A drone's motor controller loses 23 W at rated current, which is to leave it through transistors 1 mm high, set in two rows at x = ±9.5 to ±18.75 within y = ±24 (mm from the board's centre), and this part must cool them through soft pads that are to be squeezed to 0.7 mm. It also spaces a second board, whose four rubber grommets, 7 mm across, rest on it at (±15.25, ±15.25), where 4 mm sleeves pass through and the lower board's own grommets, of the same size, stand 1.7 mm above it; M2 screws come up through the lower board at (±16.25, ±28.25). A ribbon socket at one end and battery leads at the other need the middle 18 mm free beyond y = ±26. Air is open at the sides, and 2,000 are made a year.

The section is constant along the rows, so it is extruded in 6063-T6, sawn to 62 mm and anodised black.

Two rails, 7 mm wide and 3.5 mm high, lie over the transistors and carry the upper board's grommets. A 1.2 mm web joins them, with seven low fins at 3 mm pitch between; they stay 0.4 mm below the rail tops.

The pads' squeeze must not depend on screw torque. Feet 1.7 mm high stand on the board, and 1.7 − 1.0 leaves the 0.7 mm asked for. The extrusion has a leg along each side, and milling away the middle 51 mm leaves four feet. The M2 threads go through these, so the screws pull metal onto board and do not bend it.

Each end is notched 27.5 mm wide and 5.5 mm deep for the socket and the leads. The sleeve holes are 4.6 mm, 0.3 mm clear all round, so the sink can move with the boards on their grommets.

The model, in CadQuery:

```python
"""Heat sink. z = 0 is the faces that press on the pads, 1.7 above the lower board; the upper board lies toward +z."""

import cadquery as cq

QUADRANTS = [(1, -1), (-1, -1), (-1, 1), (1, 1)]  # the signs of x and y in the four corners


def four(x, y):
    return [(sx * x, sy * y) for sx, sy in QUADRANTS]


M2 = 2
STACK_PITCH = 30.5  # the standard square of flight stacks
STACK_HOLES = four(STACK_PITCH / 2, STACK_PITCH / 2)
GROMMET_LIP = 1.7
SINK_L, SINK_BODY_L, SINK_H, SINK_RAIL_W, SINK_HOLE = 62, 51, 3.5, 7, 4.6  # the heat sink's two rails lie over the transistors and space the boards
SINK_LAND_X, SINK_RELIEF, SINK_WEB_T, SINK_R = 9.5, 0.6, 1.2, 0.4
SINK_FOOT_W, SINK_FOOT_H, SINK_NOTCH_R = 5, GROMMET_LIP, 3  # it is screwed to the speed controller by four feet, which set the gap pads' squeeze
FINS, FIN_PITCH, FIN_T, FIN_TOP = 7, 3, 1.1, 3.1
RAIL_IN, RAIL_OUT = (STACK_PITCH - SINK_RAIL_W) / 2, (STACK_PITCH + SINK_RAIL_W) / 2
WEB_TOP, FOOT_IN = SINK_RELIEF + SINK_WEB_T, RAIL_OUT - SINK_FOOT_W
SINK_SCREWS = four(RAIL_OUT - SINK_FOOT_W / 2, (SINK_L + SINK_BODY_L) / 4)
SINK_SIDE = [(SINK_LAND_X - 1, SINK_RELIEF), (SINK_LAND_X, 0), (FOOT_IN, 0), (FOOT_IN, -SINK_FOOT_H), (RAIL_OUT, -SINK_FOOT_H), (RAIL_OUT, SINK_H),
             (RAIL_IN, SINK_H), (RAIL_IN, WEB_TOP)]
FIN_CORNERS = [(((FINS - 1) / 2 - k) * FIN_PITCH + way * FIN_T / 2, z) for k in range(FINS) for way, z in ((1, WEB_TOP), (1, FIN_TOP), (-1, FIN_TOP), (-1, WEB_TOP))]
SINK_SECTION = SINK_SIDE + FIN_CORNERS + [(-x, z) for x, z in reversed(SINK_SIDE)]
SINK_NOTCHES = [(0, way * SINK_L / 2) for way in (1, -1)]  # for the ribbon socket and the battery leads
ESC_W = 48

sink = cq.Workplane("XZ").polyline(SINK_SECTION).close().extrude(SINK_L / 2, both=True).edges("|Y").fillet(SINK_R)

# of its two legs only the feet are left
sink = sink.cut(
    cq.Workplane("XY", origin=(0, 0, -SINK_FOOT_H)).box(ESC_W, SINK_BODY_L, SINK_FOOT_H, centered=(True, True, False))
)

notches = (
    cq.Workplane("XY")
    .pushPoints(SINK_NOTCHES)
    .rect(2 * FOOT_IN, SINK_L - SINK_BODY_L)
    .extrude(SINK_H, both=True)
    .edges("|Z")
    .fillet(SINK_NOTCH_R)
)
sink = sink.cut(notches)

top = cq.Workplane("XY", origin=(0, 0, SINK_H))
sink = sink.copyWorkplane(top).pushPoints(STACK_HOLES).hole(SINK_HOLE)
sink = sink.copyWorkplane(top).pushPoints(SINK_SCREWS).hole(M2)

result = sink
```
